A moulded cap closes the steel case of a starter solenoid and is held by a rolled lip. Heat cycles from −40 to 110 °C would let it work loose, so a spring must keep it pressed against the lip.
- The spring lies between the flat back of the steel core and the cap's foot, a ring from 44 to 48.8 mm in diameter.
- Nominal gap between them: 0.9 mm. Allow ±0.1 mm.
- Force wanted: at least 350 N over that range.
- A hub on the core, 41.1 mm across, is there to centre it. Leads pass inside the hub, so that space must stay free.
- The case narrows to 49 mm around it.
- 200,000 a year.

Only 0.9 mm of height is free, and several hundred newtons are wanted, so a shallow conical ring suits better than coils or a wave of thin strip.

The 41.5 mm bore fits over the hub with 0.2 mm all round. The outside is 47.5 mm: it reaches well under the cap's foot and stays clear of the case. The inner edge rests on the core and the raised outer edge lifts the cap.

The strip is 0.8 mm thick and the free height 1.4 mm, a cone of 0.6 mm. Fitted, it is pressed by 0.5 mm, nearly flat. The usual disc-spring formula gives about 480 N there, and about 410 to 550 N over the ±0.1 mm.

It is blanked and dished from annealed spring steel, then hardened, and tempered in a clamp to keep the shallow cone true.

The part in CadQuery (millimetres):

```python
"""Disc spring. At its free height; pressed nearly flat, it holds the cap against the crimp with 480 N."""

import cadquery as cq

DISH_D, DISH_BORE, DISH_T = 47.5, 41.5, 0.8
DISH_FREE = 1.4

spring = (
    cq.Workplane("XZ")
    .polyline([
        (DISH_BORE / 2, 0),
        (DISH_D / 2, DISH_FREE - DISH_T),
        (DISH_D / 2, DISH_FREE),
        (DISH_BORE / 2, DISH_T),
    ])
    .close()
    .revolve(360, (0, 0, 0), (0, 1, 0))
)

result = spring
```
